A tank gauge's dial needs a clear front that also fastens it, in rain and sun, to two posts 47.5 mm apart with M2.5 screws and 6 mm spring washers. Taking the posts' tops as zero, the front drops into a 40.4 mm rim that stands to +3 and has a 7.2 mm notch at one post and an 11.2 mm one at the other, widened to one side only; a white polycarbonate cup 39.6 mm across closes it from below, with a 37.3 mm tongue up to +1 that has a 2.15 mm slot facing the wide notch. The pointer turns up to +2.4 once the cup is joined on, nothing may stand above +8, the dial must fit one way round only, and the yearly number is 20,000.

The cup is polycarbonate and the joint must keep rain out, so I mould the cover in clear polycarbonate and weld the two ultrasonically. The grade must be UV-stabilised, as plain polycarbonate yellows and turns brittle in the sun. It is 40 mm across, which leaves 0.2 mm all round in the rim, with a 1.2 mm wall and a 1.5 mm window whose inside is at +2.8, 0.4 mm above the pointer. With a low bezel ring it ends at +4.6.

Two ears, 6.4 mm wide and 2 mm thick, lie on the posts, so the screws never load the weld. Their 2.9 mm holes clear the screws. A 4 mm wide key beside one ear makes it 10.4 mm wide there, which enters the 11.2 mm notch but not the 7.2 mm one; the dial can't be fitted reversed. A 2 mm lug inside the wall, at the same ear, drops into the cup's slot and so ties the scale's angle to the ears.

CAD program (CadQuery, mm):

```python
"""Dial cover."""

import cadquery as cq

DRAFT = 1
SCREW_SPAN = 47.5
COVER_D, COVER_H, COVER_WALL, COVER_TOP, BEZEL_W, BEZEL_H = 40, 4.3, 1.2, 1.5, 1.5, 0.3
EAR_W = 6.4
EAR_T = 2
EAR_HOLE = 2.9
KEY_W = 4
KEY_REACH = 22.5
LUG_W = 2

cover = (
    cq.Workplane("XY")
    .circle(COVER_D / 2)
    .extrude(COVER_H, taper=DRAFT)
    .faces(">Z")
    .edges()
    .fillet(0.5)
)

# A low bezel ring round the window
bezel = (
    cq.Workplane("XY", origin=(0, 0, COVER_H))
    .circle(COVER_D / 2 - COVER_WALL)
    .extrude(BEZEL_H, taper=20)
)
window = (
    cq.Workplane("XY", origin=(0, 0, COVER_H))
    .circle(COVER_D / 2 - COVER_WALL - BEZEL_W)
    .extrude(BEZEL_H, taper=-20)
)
cover = cover.union(bezel.cut(window))

# Two ears; a key beside one lets the dial go on one way only
ears = (
    cq.Workplane("XY")
    .slot2D(SCREW_SPAN + EAR_W, EAR_W, 90)
    .pushPoints([(0, SCREW_SPAN / 2), (0, -SCREW_SPAN / 2)])
    .circle(EAR_HOLE / 2)
    .extrude(EAR_T)
)
key = cq.Workplane("XY", origin=(EAR_W / 2, 0, 0)).box(
    KEY_W, KEY_REACH, COVER_H - COVER_TOP, centered=False
)
cover = cover.union(ears).union(key)

pocket = (
    cq.Workplane("XY")
    .circle(COVER_D / 2 - COVER_WALL)
    .extrude(COVER_H - COVER_TOP, taper=DRAFT)
    .faces(">Z")
    .edges()
    .fillet(COVER_WALL / 3)
)
lug = cq.Workplane("XY", origin=(0, COVER_D / 2 - COVER_WALL, 0)).box(
    LUG_W, LUG_W, COVER_H - COVER_TOP, centered=(True, True, False)
)
cover = cover.cut(pocket).union(lug)

result = cover
```
